- Two of these hold the fixed end of a digger's swing cylinder, one above and one below its clevis. 2,000 a year.
- Datum: the upright pin's axis. The pin is nominally 24 mm.
- The clevis is 62 mm high and needs 1 mm of play at each face.
- They join the flat side of a steel post. Its face is 55 mm from the datum; the flat is 105 mm long, with its middle 41 mm behind the datum, away from the cylinder.
- The cylinder pushes with 49.9 kN and pulls with 34.5 kN, within 7 degrees of parallel to the post's face, and rocks a little on the pin.
- Both lugs must share the load, so their holes have to line up.

Each lug takes half of the push, 25 kN, at 55 mm from its root. A foot as long as the post's flat, 105 mm, keeps that easy: 25 kN × 55 mm on a 15 x 105 mm section is 50 MPa. The outline therefore spreads from the pin back to the full flat and stops where the post's corners start to round.

It is laser-cut from 15 mm S355. Pressure from the pin is 25 kN / (15 × 24) = 69 MPa. On the side that the cylinder pulls toward, 18 mm of metal remains beyond the hole, and the free corners have a 6 mm radius.

The hole is cut small and reamed to 24 mm through both lugs after welding. Drilled to size beforehand, the pair would move with the weld's heat and one lug would take most of the load.

CAD program (FreeCAD, mm):

```python
"""Anchor lug."""

from math import asin, atan2, cos, sin

import FreeCAD as App
import Part
from FreeCAD import Vector

MAIN_TUBE = (80, 120, 5, 7.5)
EAR_T = 15
PIN_D = 24
SPINE_HALF = MAIN_TUBE[0] / 2
ANCHOR_PIN = (655, -95)
ANCHOR_X = 696


def belt(*circles):
    """The outline that runs anticlockwise round circles (x, y, r): r < 0 is a hollow, and without r it is a corner."""
    wheels = [(Vector(*c[:2], 0), sum(c[2:])) for c in circles]
    following = wheels[1:] + wheels[:1]
    runs = []
    for (a, ra), (b, rb) in zip(wheels, following):
        along = atan2(b.y - a.y, b.x - a.x) + asin((ra - rb) / a.distanceToPoint(b))
        out = Vector(sin(along), -cos(along), 0)
        runs.append((a + out * ra, b + out * rb))
    edges = []
    for (a, b), (c, _), (centre, r) in zip(runs, runs[1:] + runs[:1], following):
        edges.append(Part.LineSegment(a, b).toShape())
        if b.distanceToPoint(c) > 0.01:
            middle = centre + (b + c - centre * 2).normalize() * abs(r)
            edges.append(Part.Arc(b, middle, c).toShape())
    return Part.Wire(edges)


x, y = ANCHOR_X - ANCHOR_PIN[0], -SPINE_HALF - ANCHOR_PIN[1]
half = MAIN_TUBE[1] / 2 - MAIN_TUBE[3]

outline = belt((-24, -24, 6), (30, -24, 6), (x + half, y), (x - half, y), (-24, 20, 6))
lug = Part.Face(outline).extrude(Vector(0, 0, EAR_T))
result = lug.cut(Part.makeCylinder(PIN_D / 2, EAR_T))
Part.show(result)
```
